- Hook on a tool chest's lid, over which a latch's wire loop is drawn.
- Datum: y up from the lid's lower edge, z out from its front face, x from the latch's middle.
- Loop: 2.4 mm wire, 16.8 mm clear between its legs. Its cross bar must come to rest at y = 13, z = 4.7, and pulls straight down with about 300 N.
- The user lays the loop over it by feel, often too close to the lid. It should find its place as it tightens.
- The latch's fixed half begins at y = -1, and the lid's face is flat up to y = 38.
- The place of this part on the lid is held within 0.2 mm.
- In sight and in the wet.
- Two a chest, 100,000 a year.

The loop needs a seat on both sides of the middle, so the hook is a hat section that fits between the legs. It is 13.4 mm wide and 7.8 mm high, in 1 mm DC01.

A notch cut through both side walls takes the cross bar. Its round seat has a radius of 1.3 mm, 0.1 more than the wire. The top of the hat reaches over the seat and keeps the loop from jumping out. Between the seat and the lid's face, the notch has a 35° slope, so a loop laid too deep slides outward into place as it is pulled down.

Each wall bears 150 N on 2.4 x 1 mm, or 63 MPa.

The base plate is 38 x 15 mm with one 4.2 mm rivet hole on each side. At 150 N a rivet, 4 mm is ample.

A progressive die makes it complete. Tumbling rounds the edges before chrome plating.

The model, in FreeCAD:

```python
"""Keeper."""

from math import cos, radians, sin, tan
import FreeCAD as App
import Part
from FreeCAD import Vector

FIT_T, FIT_R = 1, 0.5                             # strip, inside radius
RIVET_HOLE = 4.2
LATCH_HALF = 19
LATCH_RIVET_X = 13
HUMP_X = 6.7
HUMP_H = 7.8
KEEPER_Y, KEEPER_H, SEAT, SEAT_SLOPE = 8.3, 15, Vector(0, 13, 4.7), radians(35)
LOOP_D = 2.4
LOOP_X = 9.6

# the hat section, drawn as its right half
x, h = HUMP_X - FIT_T, HUMP_H - FIT_T
outer = FIT_R + FIT_T
y = KEEPER_Y - KEEPER_H / 2
top_bend = Vector(x - FIT_R, y, h - FIT_R)
foot_bend = Vector(HUMP_X + FIT_R, y, outer)
diagonal = Vector(cos(radians(45)), 0, sin(radians(45)))
section = [
    Part.LineSegment(Vector(0, y, h), Vector(x - FIT_R, y, h)),
    Part.Arc(Vector(x - FIT_R, y, h), top_bend + diagonal * FIT_R, Vector(x, y, h - FIT_R)),
    Part.LineSegment(Vector(x, y, h - FIT_R), Vector(x, y, outer)),
    Part.Arc(Vector(x, y, outer), foot_bend - diagonal * outer, Vector(x + outer, y, 0)),
    Part.LineSegment(Vector(x + outer, y, 0), Vector(LATCH_HALF, y, 0)),
    Part.LineSegment(Vector(LATCH_HALF, y, 0), Vector(LATCH_HALF, y, FIT_T)),
    Part.LineSegment(Vector(LATCH_HALF, y, FIT_T), Vector(HUMP_X + FIT_R, y, FIT_T)),
    Part.Arc(Vector(HUMP_X + FIT_R, y, FIT_T), foot_bend - diagonal * FIT_R, Vector(HUMP_X, y, outer)),
    Part.LineSegment(Vector(HUMP_X, y, outer), Vector(HUMP_X, y, HUMP_H - outer)),
    Part.Arc(Vector(HUMP_X, y, HUMP_H - outer), top_bend + diagonal * outer, Vector(HUMP_X - outer, y, HUMP_H)),
    Part.LineSegment(Vector(HUMP_X - outer, y, HUMP_H), Vector(0, y, HUMP_H)),
    Part.LineSegment(Vector(0, y, HUMP_H), Vector(0, y, h)),
]
half = Part.Face(Part.Wire([s.toShape() for s in section])).extrude(Vector(0, KEEPER_H, 0))
corners = [
    e for e in half.Edges
    if all(v.X > LATCH_HALF - 0.01 for v in e.Vertexes)
    and abs(e.Vertexes[0].Y - e.Vertexes[-1].Y) < 0.01
]
half = half.makeFillet(2.5, corners)
part = half.fuse(half.mirror(Vector(0, 0, 0), Vector(1, 0, 0))).removeSplitter()

rivet_holes = [
    Part.makeCylinder(RIVET_HOLE / 2, FIT_T, Vector(rivet_x, KEEPER_Y, 0))
    for rivet_x in (-LATCH_RIVET_X, LATCH_RIVET_X)
]

# the loop's seat behind the hook, and the slope that leads it there from the lid
seat, foot = LOOP_D / 2 + 0.1, FIT_T + FIT_R - SEAT.z
start = Vector(0, -seat * cos(SEAT_SLOPE), -seat * sin(SEAT_SLOPE))
end = start.y + (start.z - foot) * tan(SEAT_SLOPE)
arc = Part.Arc(Vector(0, 0, seat), Vector(0, -seat, 0), start).toShape()
lines = Part.makePolygon([
    start,
    Vector(0, end, foot),
    Vector(0, end, -SEAT.z),
    Vector(0, KEEPER_H, -SEAT.z),
    Vector(0, KEEPER_H, seat),
    Vector(0, 0, seat),
])
loop_seat = Part.Face(Part.Wire([arc] + lines.Edges)).extrude(Vector(2 * LOOP_X, 0, 0))
loop_seat.translate(Vector(-LOOP_X, SEAT.y + seat - LOOP_D / 2, SEAT.z))

result = part.cut(rivet_holes).cut(loop_seat).removeSplitter()
Part.show(result)
```
